A cabinet door carries push buttons that would strike the post if it opened fully. This part ends its swing. The datum is the hinge axis, with x along the shut door and y into the cabinet.
- The door must stop at 68°. When shut it rests on its own stop, not on this part.
- A fixed shoulder screw, 8 mm in diameter, stands at x 95.1 and y 30.9, which is 100 mm from the axis and 18° from the door. There is 10 mm under its head.
- The part is fixed to the door's bottom flange, 1.5 mm sheet in DC01, which reaches from y -10 to y 11.5.
- The hinge screw's head, 10 mm across, must stay accessible.
- Someone may pull with 100 N at the door's edge, 310 mm from the axis.
- 12 are needed a year.

The pull puts 100 x 310/100 = 310 N on the screw. In 3 mm sheet that is a bearing pressure of only 13 MPa, so the thickness is ample.

A flat quadrant about the hinge axis does the job without links or springs. Its slot is 8.4 mm wide at a radius of 100 mm. The slot's centreline runs from 16° to 86°: the screw sits at 18° with the door shut, so it is free there, and meets the end after 68°. Some 9 mm of metal remains around that end.

The straight foot overlaps the flange for welding, and DC01 matches the door. The inner edge stays nearly 18 mm from the hinge axis, which leaves the hinge screw free. Laser cutting gives slot and outline in one operation.

The model, in CadQuery:

```python
"""Door stay. A quadrant about the leaf's pivot, welded on its bottom flange."""

import math

import cadquery as cq

BUTTON_SWING = 68
STAY_R, STAY_RIM, STAY_T, STAY_FOOT, STAY_SHUT, STAY_PLAY = 100, 14, 3, (20, -6), 18, 0.4
STAY_SCREW = (8, 10, 6, 11, 13, 5.5)  # ISO 7379: shoulder, thread and head, each across and long


def polar(r, angle):
    return r * math.cos(math.radians(angle)), r * math.sin(math.radians(angle))


rim, (x, y) = STAY_R + STAY_RIM, STAY_FOOT
quadrant = (
    cq.Workplane("XY")
    .polyline([(x, y), (2 * rim, y), (2 * rim, 2 * rim), (-2 * x, 2 * rim)])
    .close()
    .extrude(STAY_T)
)

half = (STAY_SCREW[0] + STAY_PLAY) / 2
inner, outer = STAY_R - half, STAY_R + half
start = STAY_SHUT - 2
end = start + BUTTON_SWING + 2
middle = (start + end) / 2
way = (
    cq.Workplane("XY")
    .moveTo(*polar(inner, start))
    .threePointArc(polar(inner, middle), polar(inner, end))
    .tangentArcPoint(polar(outer, end), relative=False)
    .threePointArc(polar(outer, middle), polar(outer, start))
    .tangentArcPoint(polar(inner, start), relative=False)
    .close()
    .extrude(STAY_T)
)

stay = (
    cq.Workplane("XY")
    .circle(rim)
    .extrude(STAY_T)
    .rotate((0, 0, 0), (0, 0, 1), 180)  # keeps the seam off the rim
    .intersect(quadrant)
    .cut(way)
)

result = stay
```
